This cap closes the after end of an underwater hull at 150 m and passes all its connections. The tube is 110 mm outside, bored 104.4 mm for its first 7.4 mm and then, past a short taper, 103 mm to a depth of 23 mm. Its 3.4 mm screw holes lie 4.5 mm from the end, two at 25° below horizontal and two at 45° above. Ten fittings with M10 × 1.5 threads, 9 mm long and 16 mm across flats, stand outside. From the axis (x sideways, z up), M4 screws come from inside at x = ±12, z = −19.5 and 2, for a block that brings 67 W of heat, and at z = 14 for the earth; from outside at z = ±7 for a support, and at x = 16, z = 12 for an anode. The tube must be easy to start off by hand. 50 a year.

Pressure, heat and ten ports meet in one disc, so I turn it from 6061-T6, then drill, tap and anodise it. Anodising insulates, so the threads for the earth, the block, the anode and the four radial screws are masked first, as are the faces on which earth and anode sit: bare metal there earths cap and block, and lets the anode work. The radial screws earth the tube as well, but only if its seats under their heads are left bare too.

The floor is 12 mm thick. Over the 84 mm bore behind it, 1.5 MPa bends a solid disc to 1.24 × 1.5 × 42² / 12² = 23 MPa. That leaves ample room for the ports' stress raising. The sea itself pushes the cap home.

The ports lie on a 72 mm circle, 22 mm apart, which leaves nearly 4 mm between the fittings' hexagons for a thin-walled socket. All M4 holes are blind, with 1.5 mm of metal left.

The 22 mm spigot has two O-rings of 2.5 mm cord on a 99 mm root: a 2 mm gap squeezes them by 20%. The M3 radial threads sit outside the seals and are blind too.

Behind each radial screw a slot 2.5 mm wide in the rim takes a blade, which starts the tube.

CAD program (CadQuery, mm):

```python
"""Rear cap. The origin lies on the axis at the tube's end; z runs aft, x is the brief's x, and y points down, so the brief's z is -y here."""

import cadquery as cq

STERN_SCREWS = (-7, 7)
PITCH = {2: 0.4, 3: 0.5, 4: 0.7, 5: 0.8, 6: 1, 10: 1.5}
HULL_D = 110
CAP_T = 10
CAP_FLOOR = 12
HULL_SEAL, SPIGOT_L, SPIGOT_BORE = 103, 22, 84
HULL_MOUTH, MOUTH_L = 104.4, 7.4  # wider than the O-rings, so that the screws' holes can't cut them on the way in
HULL_CORD, HULL_GROOVES, HULL_GROOVE_W = 2.5, (10, 15.5), 3.3
HULL_RING = HULL_SEAL - 1.6 * HULL_CORD  # root of the grooves: the rings are squeezed 20%
HULL_SCREWS, HULL_SCREW_AT = (25, 155, 225, 315), 4.5  # degrees from x toward y, so the first two lie below the axis; in bare threads, and on bare seats in the tube, they also earth it
PRY_R, PRY_W = HULL_MOUTH / 2 + 0.2, 2.5  # a slot in the rear cap's rim behind each screw, where a blade starts the tube
PORT_PCD, PORTS, PORT_START = 72, 10, 18  # M10 x 1.5 penetrator ports
PORT_D = 10
EARTH_RISE = 14
ANODE_AT = (16, -12)
BRIDGE_SCREWS = [(x, z) for x in (-12, 12) for z in (-19.5, 2)]


def tap(workplane, points, d, depth):
    """Cutters for blind tapped holes, drilled two pitches deeper; they run down the workplane's -z."""
    core = d - PITCH[d]
    end = depth + 2 * PITCH[d]
    cutter = (
        cq.Workplane("XZ")
        .polyline([(0, 0), (d / 2, 0), (d / 2, -depth), (core / 2, -depth), (core / 2, -end), (0, -end - 0.3 * core)])
        .close()
        .revolve(360, (0, 0, 0), (0, 1, 0))
        .val()
    )
    return workplane.pushPoints(points).eachpoint(lambda loc: cutter.moved(loc), True)


HULL_TAP = 6  # the radial screws' holes stay blind, outside the O-rings
CAP_TAPS = BRIDGE_SCREWS + [(0, EARTH_RISE)]  # in the brief's x and z, as seen from inside
CAP_OUTER_TAPS = [(0, -z) for z in STERN_SCREWS] + [ANODE_AT]
TRAY_TAP = 8.1

floor = CAP_T - CAP_FLOOR
land = HULL_SEAL - 0.1

# turned body
flange = (
    cq.Workplane("XY").circle(HULL_D / 2).extrude(CAP_T)
    .faces(">Z").edges().chamfer(1)
    .faces("<Z").edges().chamfer(0.5)
)
mouth = (
    cq.Workplane("XY").circle((HULL_MOUTH - 0.1) / 2).extrude(-(MOUTH_L - 0.1))
    .faces("<Z").edges().chamfer(0.4)
)
spigot = (
    cq.Workplane("XY").circle(land / 2).extrude(-SPIGOT_L)
    .faces("<Z").edges().chamfer(1)
)
cap = (
    flange.union(mouth).union(spigot)
    .faces("<Z").workplane().hole(SPIGOT_BORE, SPIGOT_L + floor)
    .faces("<Z").edges(cq.selectors.RadiusNthSelector(0)).chamfer(0.5)
)
for g in HULL_GROOVES:
    cap = cap.cut(
        cq.Workplane("XY", origin=(0, 0, -g)).circle(HULL_D / 2).circle(HULL_RING / 2).extrude(-HULL_GROOVE_W)
    )

# ports and tapped holes
cap = cap.faces(">Z").workplane().polarArray(PORT_PCD / 2, PORT_START, 360, PORTS).hole(PORT_D)
inside = cq.Workplane(cq.Plane(origin=(0, 0, floor), xDir=(1, 0, 0), normal=(0, 0, -1)))
outside = cq.Workplane("XY", origin=(0, 0, CAP_T))
cap = cap.cut(tap(inside, CAP_TAPS, 4, TRAY_TAP)).cut(tap(outside, CAP_OUTER_TAPS, 4, TRAY_TAP))

# radial screws, each with its pry slot
hull_tap = tap(cq.Workplane("YZ", origin=(HULL_MOUTH / 2, 0, -HULL_SCREW_AT)), [(0, 0)], 3, HULL_TAP)
pry = cq.Workplane("XY", origin=(PRY_R, 0, 0)).box(HULL_D, HULL_D / 2, PRY_W, centered=(False, True, False))
for a in HULL_SCREWS:
    cap = cap.cut(hull_tap.rotate((0, 0, 0), (0, 0, 1), a)).cut(pry.rotate((0, 0, 0), (0, 0, 1), a))

result = cap
```
